We want a coloured accent on the front panel of a laboratory instrument, running down from the status lens and carrying the name badge.

Measure from the middle of its top edge, on the panel's surface.
- The panel is flat, leans back 6° and has a 2.5 mm wall. It has two 3.8 mm holes on the centre line, 32 and 48 mm below the top edge, bored horizontally.
- The lens's edge lies 0.4 mm above the top edge. The panel ends 85 mm below it.
- The badge straddles the accent with a channel 45.4 mm wide and 3 mm deep, centred 15 mm down and 23 mm high. It has two 3 mm pegs, 2.5 mm long, at 12 mm to each side of the middle.

It carries no load but wiping. It must not be possible to fit it crooked, and no fixing may show. Quantity: 1,000 a year.

An accent with no load needs colour, a clean edge and a surface that takes adhesive. ABS, injection moulded in its own colour, gives all three.

The shape is half an ellipse, 45 mm wide at its straight top edge and 59 mm long. It slips into the badge's 45.4 mm channel with at least 0.2 mm to spare on each side. At 3 mm thick it fills the channel's depth, so badge and tongue meet for bonding. Toward the front the rim is drawn in by 3.5 mm in three steps. That gives a soft edge and lets the curved rim leave the mould. The straight top edge, the pegs and the holes have 1° of draft, or 0.05 mm over 3 mm, so that they leave it cleanly too.

Two oval pegs on the back, 32 and 48 mm down, place the tongue in the panel's holes. They are 3.7 mm across the panel and 2 mm up and down. They are 2.4 mm long and end within the 2.5 mm wall.

The width keeps the tongue straight. Round 3 mm pegs would have 0.8 mm of play sideways, which over the 16 mm between them lets the tongue turn by 2.9° either way and puts the top edge 2.2 mm out of level. The ovals leave 0.1 mm sideways, or 0.4° and 0.3 mm along the top edge. The low height allows for the 6° between pegs and bores, which puts a peg's end 0.25 mm off the middle of its bore. A peg 2 mm high can lie 0.5 mm off before it touches, and one 3 mm high only 0.3 mm.

Two 3.1 mm through-holes take the badge's pegs. The gate goes on the top edge, next to the lens.

The model, in CadQuery:

```python
"""Tongue."""

import math
import cadquery as cq

# the origin is the middle of the top edge, on the panel's surface; y runs up the panel and z out of it
TONGUE_W = 45
TONGUE_L = 59
TONGUE_T = 3
TONGUE_PEGS = (-32, -48)
PEG_W, PEG_H, PEG_L = 3.7, 2, 2.4  # across the panel they all but fill its 3.8 holes; up and down they leave room for its lean
DRAFT = 1  # degrees, on the top edge, the pegs and the holes
BADGE_DROP = 15
BADGE_PEG_X = 12

slope = math.tan(math.radians(DRAFT))

part = (
    cq.Workplane("XY")
    .ellipse(TONGUE_W / 2, TONGUE_L)
    .workplane(offset=1.5)
    .ellipse(TONGUE_W / 2 - 0.3, TONGUE_L - 0.3)
    .workplane(offset=1.0)
    .ellipse(TONGUE_W / 2 - 1.3, TONGUE_L - 1.3)
    .workplane(offset=TONGUE_T - 2.5)
    .ellipse(TONGUE_W / 2 - 3.5, TONGUE_L - 3.5)
    .loft(ruled=True)
)

# the top edge leans in toward the front
upper_half = (
    cq.Workplane("YZ")
    .polyline([
        (slope, -1),
        (2 * TONGUE_L, -1),
        (2 * TONGUE_L, TONGUE_T + 1),
        (-(TONGUE_T + 1) * slope, TONGUE_T + 1),
    ])
    .close()
    .extrude(TONGUE_W, both=True)
)
part = part.cut(upper_half)

for y in TONGUE_PEGS:
    inset = PEG_L * slope
    peg = (
        cq.Workplane("XY", origin=(0, y, -PEG_L))
        .ellipse(PEG_W / 2 - inset, PEG_H / 2 - inset)
        .workplane(offset=PEG_L)
        .ellipse(PEG_W / 2, PEG_H / 2)
        .loft(ruled=True)
    )
    part = part.union(peg)

for x in (-BADGE_PEG_X, BADGE_PEG_X):
    # they widen toward the back
    hole = cq.Solid.makeCone(
        3.1 / 2 + TONGUE_T * slope, 3.1 / 2, TONGUE_T, pnt=cq.Vector(x, -BADGE_DROP, 0)
    )
    part = part.cut(cq.Workplane(obj=hole))

result = part
```
